Under the camera of a motorised carriage sits a small electronics box, and this piece closes its front and also carries the sensors' socket. The box's two side walls end in a common plane with M4 threads 44 mm either side of the middle, 11 and 43 mm above the deck; the roof is 50 mm above the deck and overhangs that plane by 5 mm, and the deck itself reaches 7 mm beyond that plane. The round socket (M16 × 1, bezel 19 mm, thread 10 mm long) must face down, 12 mm right of the middle and 26 mm in front of the plane, with its lead brought back into the box through a grommet for an 8 mm hole, and plugging in may push with 50 N. It is indoor equipment, handled by crews, at 60 a year.

Closing the box and holding a socket that faces down are two planes at right angles, so one folded sheet does both: 2 mm 5052-H32, cut by laser and bent once.

The upright part is 120 wide and 49.5 high, with four 4.5 mm holes for the screws into the side walls. The full 50 would leave no play under the overhanging roof, and a fold slightly too high would keep the roof off the side walls: the top edge therefore stays 0.5 mm below the roof. The foot reaches 40 mm forwards. It rests on the deck's edge and then hangs free, so the 16.2 mm hole for the socket has open space below.

A 50 N push on the plug acts 26 mm out: 1.3 N m. Across the 120 mm bend that is 1,300 / 80 = 16 MPa, so 2 mm needs no gusset.

The lead's 8 mm hole is straight above the socket, 36 mm over the deck, which keeps the loop outside short and clear of the socket's nut. The upper corners are rounded, and the panel is tumbled because hands meet its edges. The foot's two free corners stand 33 mm beyond the deck and beside the plug, and tumbling would only break the edges of a square corner: they have a 5 mm radius.

CAD program (CadQuery, mm):

```python
"""Front panel. Its inner face lies at y = 0; the foot carries the sensor socket."""

import cadquery as cq

SIDES = (-1, 1)
M4_CLEAR = 4.5
CHEEK_X = 44
CHEEK_H = 50
CHEEK_HALF = 60
PANEL_SCREW_Z = (11, 43)
PANEL_T = 2
PANEL_TOP = CHEEK_H - 0.5  # play under the roof, so that a high fold can't lift it
FOOT_CORNER = 5
SOCKET_AT = (12, -86)
LEAD_PORT_Z, LEAD_PORT_D = 36, 8
PANEL_BOLTS = [(s * CHEEK_X, z) for s in SIDES for z in PANEL_SCREW_Z]
FOOT_DEPTH = 14 - SOCKET_AT[1] - CHEEK_HALF

panel = (
    cq.Workplane("YZ")
    .moveTo(0, PANEL_TOP)
    .lineTo(0, 2 * PANEL_T)
    .tangentArcPoint((-2 * PANEL_T, 0), relative=False)
    .lineTo(-FOOT_DEPTH, 0)
    .lineTo(-FOOT_DEPTH, PANEL_T)
    .lineTo(-2 * PANEL_T, PANEL_T)
    .tangentArcPoint((-PANEL_T, 2 * PANEL_T), relative=False)
    .lineTo(-PANEL_T, PANEL_TOP)
    .close()
    .extrude(CHEEK_HALF, both=True)
)
panel = panel.edges("|Y and >Z").fillet(2)
panel = panel.edges("|Z and <Y").fillet(FOOT_CORNER)  # the foot's free corners, where hands reach for the plug

panel = (
    panel.copyWorkplane(cq.Workplane("XZ"))
    .pushPoints(PANEL_BOLTS)
    .circle(M4_CLEAR / 2)
    .cutBlind(PANEL_T)
)
panel = (
    panel.copyWorkplane(cq.Workplane("XZ"))
    .pushPoints([(SOCKET_AT[0], LEAD_PORT_Z)])
    .circle(LEAD_PORT_D / 2)
    .cutBlind(PANEL_T)
)
panel = (
    panel.copyWorkplane(cq.Workplane("XY"))
    .pushPoints([(SOCKET_AT[0], SOCKET_AT[1] + CHEEK_HALF)])
    .circle(16.2 / 2)
    .cutBlind(PANEL_T)
)

result = panel
```
